In a toy that turns itself from car to robot, this crank drives the change at 6 rpm through a slipping clutch. Places are from its shaft's axis and the outer face of the gearbox wall. The wall is 1.2 mm thick with a 7 mm hole. Inside, 1.4 mm behind the outer face, is the face of a wheel with four ramped dogs, 0.5 mm high, between radii of 1.6 and 2.95 mm; a spring presses the two together with 11 N, rising to 15 N as they slip at 0.06 N·m. The crank is held on a 2.5 mm steel shaft that ends 2.4 mm outside the wall. At a radius of 12.8 mm it moves a rod with a 3.15 mm hole, which lies 2.6 to 4.4 mm outside the wall and can pull with 119 N. The floor is 15.85 mm below the axis. Quantity: 200,000 a year.

Dogs that ride over each other and a pin that turns in a rod both call for acetal, and one moulding can hold them all. The 6.8 mm hub passes through the wall with 0.1 mm all round, so the wall steadies the crank close to the load. Its inner end carries four dogs with 45° flanks to match the wheel.

The web is 2.3 mm thick and tapers from 8.4 mm at the hub to 5.2 mm at the pin. Its end swings at 15.4 mm, clear of the floor by 0.45 mm. A 2.48 mm hole grips the knurled shaft, which has to hold only the spring's 15 N, since the torque passes through the dogs.

The pin is 3 mm thick. With 119 N acting 1 mm from the web, it bends at 119 / 2.65 = 45 MPa, which acetal bears. Its end is melted over into a head once the rod is on, which saves a screw.

The model, in CadQuery:

```python
"""Crank, drawn on its shaft's axis with z pointing out of the gearbox; z = 0 is the web's inner face, 0.2 mm outside the wall.

clutch_x, crank_x and rod_x count from the car's middle plane, where the wall's outer face lies at 4.5.
"""

import math
import cadquery as cq

grip = 0.02
lead_in = 0.3  # chamfer at the mouth of a bore
staked_rim, staked_h = 0.6, 0.6  # the head that is melted onto a moulded peg
clutch_x = 1.5
clutch_width = 1.6
dog_count, dog_height, dog_flank, dog_hub_d = 4, 0.5, 45, 6.8
crank_shaft_d = 2.5
crank_radius, crank_x, crank_pin_d, crank_eye_d = 12.8, (4.7, 7), 3, 5.2
rod_x = (7.1, 8.9)


def tapered(start_d, end_d, length):
    """The outline of a link whose edges run from eye to eye."""
    r1, r2 = start_d / 2, end_d / 2
    c = (r1 - r2) / length
    s = math.sqrt(1 - c**2)
    return (
        cq.Workplane("XY")
        .moveTo(r1 * c, r1 * s)
        .threePointArc((-r1, 0), (r1 * c, -r1 * s))
        .lineTo(length + r2 * c, -r2 * s)
        .threePointArc((length + r2, 0), (length + r2 * c, r2 * s))
        .close()
    )


def dog(face):
    """One of the clutch's ramped teeth on a face, pointing down."""
    half, ramp = math.tan(math.pi / dog_count / 2), dog_height / 2 * math.tan(math.radians(dog_flank))
    inner, outer = crank_shaft_d / 2 + 0.35, dog_hub_d / 2 - 0.45

    def sector(wider):
        return [(r, side * (r * half + wider - 0.02)) for r, side in ((inner, -1), (outer, -1), (outer, 1), (inner, 1))]

    return (
        cq.Workplane("XY", origin=(0, 0, face))
        .polyline(sector(ramp)).close()
        .workplane(offset=-dog_height)
        .polyline(sector(-ramp)).close()
        .loft(ruled=True)
    )


hub, web = clutch_x + clutch_width + dog_height + 0.03 - crank_x[0], crank_x[1] - crank_x[0]
pin_top = rod_x[1] + 0.1 - crank_x[0]

# web and hub, with the bore for the shaft
crank = (
    tapered(8.4, crank_eye_d, crank_radius)
    .extrude(web)
    .union(cq.Workplane("XY").circle(dog_hub_d / 2).extrude(hub))
    .cut(cq.Workplane("XY", origin=(0, 0, hub)).circle((crank_shaft_d - grip) / 2).extrude(web - hub))
    .faces("<Z")
    .edges(cq.selectors.RadiusNthSelector(0))
    .chamfer(lead_in)
)

# clutch dogs
for i in range(dog_count):
    crank = crank.union(dog(hub).rotate((0, 0, 0), (0, 0, 1), (i + 0.5) * 360 / dog_count))

# crank pin with its staked head
pin = (
    cq.Workplane("XY", origin=(crank_radius, 0, web))
    .circle(crank_pin_d / 2)
    .extrude(pin_top - web)
)
head = (
    cq.Workplane("XY", origin=(crank_radius, 0, pin_top))
    .circle(crank_pin_d / 2 + staked_rim)
    .extrude(staked_h)
)

result = crank.union(pin).union(head)
```
